A padded calf cuff on a knee brace has an upright slit, which this part must bridge so that the wearer can open and close the cuff by hand. Take the cuff's lower edge as the datum for height and the leg's outer side as 0°, counted toward the front: the cuff is 6 mm foam with an outer radius of 70 mm and a height of 144 mm, its slit is at 62 to 63°, and a strap covers the lowest 38 mm. At the knee's stops the slit is pulled open with up to 190 N; the part is worn in sweat over trousers, and 20 are needed a year.

What holds the slit shut is the area of lap beyond it, so the flap fills the height that the strap leaves free: from 39 to 144 mm, or 105 mm.

It starts at 42°, where its rear edge is bonded to the cuff, and runs 58 mm round the leg. About 31 mm of that lies past the slit. With the corners taken off, some 2,900 mm² can grip by hook and loop, so 190 N means 0.07 N/mm² in shear. That is to be tested on the foam's face. Two fabric faces don't grip each other and would hold none of the 190 N, so the flap has hook tape sewn to its inner face over all 31 mm past the slit, cut to the rounding of both free corners. The tape is about 1 mm thick, which the foam takes up, so the program leaves it out.

The flap is the same kind of fabric-faced foam as the cuff, 6 mm thick, so it bends with the cuff. It is laser-cut flat and curved to the cuff's 70 mm radius. The free upper corner is rounded to 42 mm, which leaves no point there to catch on clothing or to start peeling. A square lower corner could still do both, so that one is rounded too, to 5 mm, which takes only 5 mm² from the lap. The piping on the free edge would then hang loose over its last 5 mm, so its designer is asked to end it that much higher, 44 mm above the cuff's lower edge, and to cut its end at a slant.

CAD program (CadQuery, mm):

```python
"""Calf flap.

The y axis is the cuff's own and points up the leg, with the cuff's lower edge at y = 121; z points to the leg's outer side and x forward."""

import math
import cadquery as cq

CUFF_R = 70
CUFF_T = 6
FLAP_ANGLE, FLAP_W, FLAP_EDGES, FLAP_CORNER, FLAP_LOW_CORNER = 42, 58, (160, 265), 42, 5


def polar(r, angle):
    return r * math.cos(math.radians(angle)), r * math.sin(math.radians(angle))


def azimuth(r, angle):
    """x and z at this angle round the leg, from its outer side toward the front."""
    return polar(r, 90 - angle)


def on_flap(r, u, v):
    """A point of the flap at radius r: u round the leg from its seam, on the middle of the foam, and v along the leg."""
    x, z = azimuth(r, FLAP_ANGLE + math.degrees(u / (CUFF_R + CUFF_T / 2)))
    return cq.Vector(x, v, z)


def flap_corner(r, out=0):
    """The flap's free edge round its upper corner."""
    high, corner = FLAP_EDGES[1], FLAP_CORNER + out
    u, v = FLAP_W - FLAP_CORNER, high - FLAP_CORNER
    bow = [on_flap(r, u + du, v + dv) for du, dv in (polar(corner, 90 - 10 * k) for k in range(10))]
    top = cq.Edge.makeThreePointArc(on_flap(r, 0, high + out), on_flap(r, u / 2, high + out), bow[0])
    return cq.Edge.makeSpline(bow, tangents=[top.tangentAt(1), cq.Vector(0, -1, 0)])


low, high = FLAP_EDGES
seam = on_flap(1, 0, 0)

# hook tape, which isn't drawn, is sewn to the inner face past the slit
flap = (
    cq.Workplane(cq.Plane(origin=(0, 0, 0), xDir=seam, normal=seam.cross(cq.Vector(0, 1, 0))))
    .moveTo(CUFF_R, low)
    .rect(CUFF_T, high - low, centered=False)
    .revolve(math.degrees(FLAP_W / (CUFF_R + CUFF_T / 2)), (0, 0, 0), (0, 1, 0))
    .edges("%LINE and <Y")
    .edges(">X")
    .fillet(FLAP_LOW_CORNER)  # the lower free corner
)

corner = cq.Face.makeRuledSurface(flap_corner(CUFF_R - 1, 0.01), flap_corner(CUFF_R + CUFF_T + 1, 0.01))
flap = flap.cut(cq.Workplane(obj=cq.Solid.extrudeLinear(corner, cq.Vector(0, FLAP_CORNER, 0))))

result = flap
```
